We need a member that ties together the feet of the two rear motor hangers on a pavement sweeper. The hangers are 6 mm mild-steel plates, 200 mm wide fore and aft, facing each other 530 mm apart. They hang from rails centred 420 mm above the ground and end 82 mm above it.

Each wheel pushes up with as much as 3 kN over a kerb, 95 mm outside its hanger's inner face, and can scrub sideways with 0.7 kN at the ground. A loaded drawer slides out over the member; its underside is 110 mm above the ground. Keep at least 75 mm of ground clearance. Tyre spray and grit reach it. Quantity: 100 a year.

The room decides this part, not the load. Between hanger feet at 82 mm and drawer at 110 mm there are 28 mm. A 40 × 20 × 2 box tube lying flat, flush with the feet, ends at 102 mm and leaves 8 mm under the drawer.

The hangers lever about the rails, 328 mm above the tube's middle. The kerb load gives 3 kN × 95/328 = 0.87 kN and the scrub 0.7 × 420/328 = 0.90 kN. Together, on about 214 mm², that is 8 MPa. The 40 mm side lies fore and aft, where it stiffens the hangers against twisting and gives a long weld.

S235 welds straight to the plates. The tube is sawn square to 530 mm and coated with the frame, so it needs no holes or brackets.

The part in CadQuery (millimetres):

```python
"""Tie bar. z runs along it, across the sweeper, and x fore and aft; the origin is its middle, 92 mm above the ground."""

import cadquery as cq

TUBE = 40
TUBE_WALL = 2
RAIL_Y = 285
RAIL_IN = RAIL_Y - TUBE / 2


def box_tube(width, height, length):
    bore = (
        cq.Workplane("XY")
        .box(width - 2 * TUBE_WALL, height - 2 * TUBE_WALL, 2 * length)
        .edges("|Z")
        .fillet(TUBE_WALL)
    )
    return cq.Workplane("XY").box(width, height, length).edges("|Z").fillet(2 * TUBE_WALL).cut(bore)


result = box_tube(TUBE, TUBE / 2, 2 * RAIL_IN)
```
